A switch hangs by fixed hooks on the upper lip of a 35 mm rail. We need the sliding catch for its lower edge, 10,000 a year. It snaps shut when the switch is pressed home, and a screwdriver draws it down 3 mm from below.

Heights count from the rail's middle, depths rearward from the block's back. The lower lip is 1 mm thick, lies against that back and ends at −17.5. Guide ribs stand 16.4 mm apart. A post of 4.6 mm diameter, 3 mm high, stands at −27 under a 7 mm washer. A spring of 2.8 mm diameter stands on a 2.8 mm wide and 2.9 mm high rib at −44, is 11 mm long when latched, and pushes up with 2.4 to 5.2 N. From −53 to −71 only a 4.1 mm gap is free between terminal housings. The block ends at −71.5. Room behind its back: 5 mm.

With the box face down, let one clip carry half of the 3 kg switch: 15 N.

Pressing the switch home has to open the catch, so its nose has a 45° ramp that the rail's lip pushes down. The nose then springs 2 mm behind the lip and leaves a 1.2 mm slot for it.

The clip is moulded in glass-filled polyamide, 2.8 mm thick, so it slides freely under the washer on its 3 mm post. The slot round the post is 7.6 mm long, and its ends stop the clip latched and drawn. The slot is also the weakest section: 15 N at about 11 mm, on 11.2 mm of width, gives 165 / 14.6 = 11 MPa.

The spring lies in a window 3.1 mm wide, and a 1.2 mm bridge behind it keeps it from falling out. The window runs 0.3 mm into the bridge, to clear the spring's rib: when the clip lies against the block, a bridge flush with the clip's back would pass 2.8 mm from the block's back, but the rib is 2.9 mm high, and they would meet after 1 mm of travel, before the nose has cleared the lip. The deeper window leaves 0.9 mm of bridge and 0.2 mm of air over the rib. The body is 16 mm wide and stops short of the terminal housings. Only a 3.6 mm tail passes between them, to an eye below the block with a 6.5 × 2.4 mm slot for the screwdriver.

The part in build123d (millimetres):

```python
"""Rail clip. Y = 0 is the rail's middle, Z = 0 the clip's back."""

from math import radians, tan
from build123d import *

CUT = Mode.SUBTRACT
DRAFT, FINE_DRAFT = 1, 0.5
RAIL_WIDTH = 35
RAIL_D = 53
FOOT_REACH = 2
FOOT_SLOT = 1.2
CLIP_WIDTH = 16
CLIP_TAIL = 3.6
CLIP_THICK = 2.8
CLIP_TRAVEL = 3
CLIP_RAMP, CLIP_BRIDGE = 3, (6, 1.2)
CLIP_SCREW_Y, CLIP_POST, CLIP_SPRING_Y, CLIP_END_Y, CLIP_EYE_Y = -27, 4.6, -33, -51, -76
CLIP_SPRING = (2.8, 0.35, 11, 13.5, 11)


def around(middle, size):
    return middle - size / 2, middle + size / 2


def lean(depth, draft=FINE_DRAFT):
    return depth * tan(radians(draft))


def block(x, y, z, draft=0, mode=Mode.ADD):
    """A rectangle x by y at z[0], extruded to z[1]; it narrows on the way by the draft."""
    by = lean(abs(z[1] - z[0]), draft)
    plane = Plane((sum(x) / 2, sum(y) / 2, z[0]), x_dir=(1, 0, 0), z_dir=(0, -1 if z[1] > z[0] else 1, 0))
    w, h = abs(x[1] - x[0]), abs(y[1] - y[0])
    with Locations(plane):
        Wedge(w, abs(z[1] - z[0]), h, by, by, w - by, h - by, align=(Align.CENTER, Align.MIN, Align.CENTER), mode=mode)


def prism(points, span, plane=Plane.XY, radius=0, mode=Mode.ADD):
    """A polygon on the plane, extruded over the span along the plane's normal."""
    with BuildSketch(plane.offset(span[0])) as outline:
        with BuildLine():
            Polyline(*points, close=True)
        make_face()
        if radius:
            fillet(outline.vertices(), radius)
    extrude(outline.sketch, span[1] - span[0], dir=plane.z_dir, mode=mode)


CLIP_D = (RAIL_D - 0.1 - CLIP_THICK, RAIL_D - 0.1)
CLIP_SEAT_Y = CLIP_SPRING_Y - CLIP_SPRING[4]

tip, lip = FOOT_REACH - RAIL_WIDTH / 2, RAIL_D - FOOT_SLOT - CLIP_D[0]
end, ramp = CLIP_END_Y + CLIP_TRAVEL - 1.5, (tip - CLIP_RAMP, lip - 0.3 - CLIP_RAMP)
with BuildPart() as clip:
    prism([(end, 0), (ramp[0] - 1.7, 0), (ramp[0] - 1.5, ramp[1]), ramp, (tip, lip - 0.3), (tip, lip), (-RAIL_WIDTH / 2, lip), (-RAIL_WIDTH / 2, CLIP_THICK), (end, CLIP_THICK)], around(0, CLIP_WIDTH), Plane.YZ)
    with BuildSketch():
        with Locations((0, (end + CLIP_EYE_Y) / 2)):
            Rectangle(CLIP_TAIL, end - CLIP_EYE_Y)
        with Locations((0, CLIP_EYE_Y)):
            RectangleRounded(11, 7, 1.5)
            Rectangle(6.5, 2.4, mode=CUT)
    extrude(amount=CLIP_THICK)
    # The slot's ends stop it on its post, latched and drawn
    with BuildSketch():
        with Locations((0, CLIP_SCREW_Y + CLIP_TRAVEL / 2)):
            SlotOverall(CLIP_TRAVEL + CLIP_POST, CLIP_POST + 0.2, rotation=90)
    extrude(amount=CLIP_THICK, mode=CUT)
    # A bridge shuts the spring in; the spring's window runs into it, to clear the rib that the spring stands on
    block(around(0, CLIP_BRIDGE[0]), (CLIP_SEAT_Y + 1, CLIP_SPRING_Y + 1.5), (0, -CLIP_BRIDGE[1]), DRAFT)
    block(around(0, CLIP_SPRING[0] + 0.3), (CLIP_SEAT_Y - 2.2, CLIP_SPRING_Y), (-0.3, CLIP_THICK), mode=CUT)

result = clip.part
```
